When a fuse melts, this spring has to throw a small steel flipper through 74 degrees about a 6 mm pin, pulling the fuse's tail out of its tube; until then the taut tail holds the flipper down, perhaps for years in rain and frost. It must give about 0.3 N m when held and still push at the end of the throw, and it has 14.6 mm between the flipper's ears, a fixed bridge 5.5 mm from the pin's axis to push against, and the flipper's underside 8.3 mm from that axis to push on. The yearly number is 20,000.

A torsion spring round the pin suits a 74 degree throw and uses room that is already there. Stainless 301 wire is needed because the spring sits loaded outdoors and must work without warning.

The bridge limits the coil to 11 mm outside. With 1.5 mm wire that leaves an 8 mm bore, clear of the 6 mm pin even when wound up. The 8.3 turns take about 14.3 mm of the 14.6 mm between the ears.

The rate is 185,000 x 1.5⁴ / (64 x 9.5 x 8.3) = 186 N mm per radian. Wound up 92 degrees, or 1.6 radians, it gives 0.30 N m. After the throw 18 degrees remain, so it still pushes with 0.06 N m.

Held down, the wire sees 32 x 300 / (π x 1.5³) = 905 MPa, and about 1030 on the inside of the coil. I would not load it higher for years.

A short leg of 8 mm lies on the bridge. The other, 16.6 mm long, reaches out under the flipper. The program draws the spring held down, with its legs 78 degrees apart. It must be coiled 92 degrees slacker, with 8.0 turns and the legs 170 degrees apart, or it will not push at all.

CAD program (build123d, mm):

```python
"""Flipper spring, drawn held down and so wound up by 92 degrees, not as coiled. About z: its short leg lies on the toggle's bridge, its long one under the flipper."""

from math import cos, radians, sin
from build123d import *

LEAN = 22.5
FLIPPER_T = 1.2
FLIPPER_TOP = 9.5
COIL_WIRE, COIL_R, COIL_PITCH, COIL_TURNS, COIL_LEG, COIL_RISE = 1.5, 4.75, 1.55, 8, 8, 10
COIL_ANGLE = 360 * COIL_TURNS + 90 - COIL_RISE + LEAN
COIL_ARM = (FLIPPER_TOP - FLIPPER_T - (COIL_R + COIL_WIRE / 2) * cos(radians(COIL_RISE))) / sin(radians(COIL_RISE))
COIL_L = COIL_PITCH * COIL_ANGLE / 360

with BuildPart() as spring:
    with BuildLine():
        coil = Helix(COIL_PITCH, COIL_L, COIL_R)
        leg = Line(coil @ 0 - (0, COIL_LEG), coil @ 0)
        PolarLine(coil @ 1, COIL_ARM, COIL_ANGLE + 90)
    with BuildSketch(Plane(leg @ 0, z_dir=leg % 0)):
        Circle(COIL_WIRE / 2)
    sweep(is_frenet=True)

result = spring.part
```
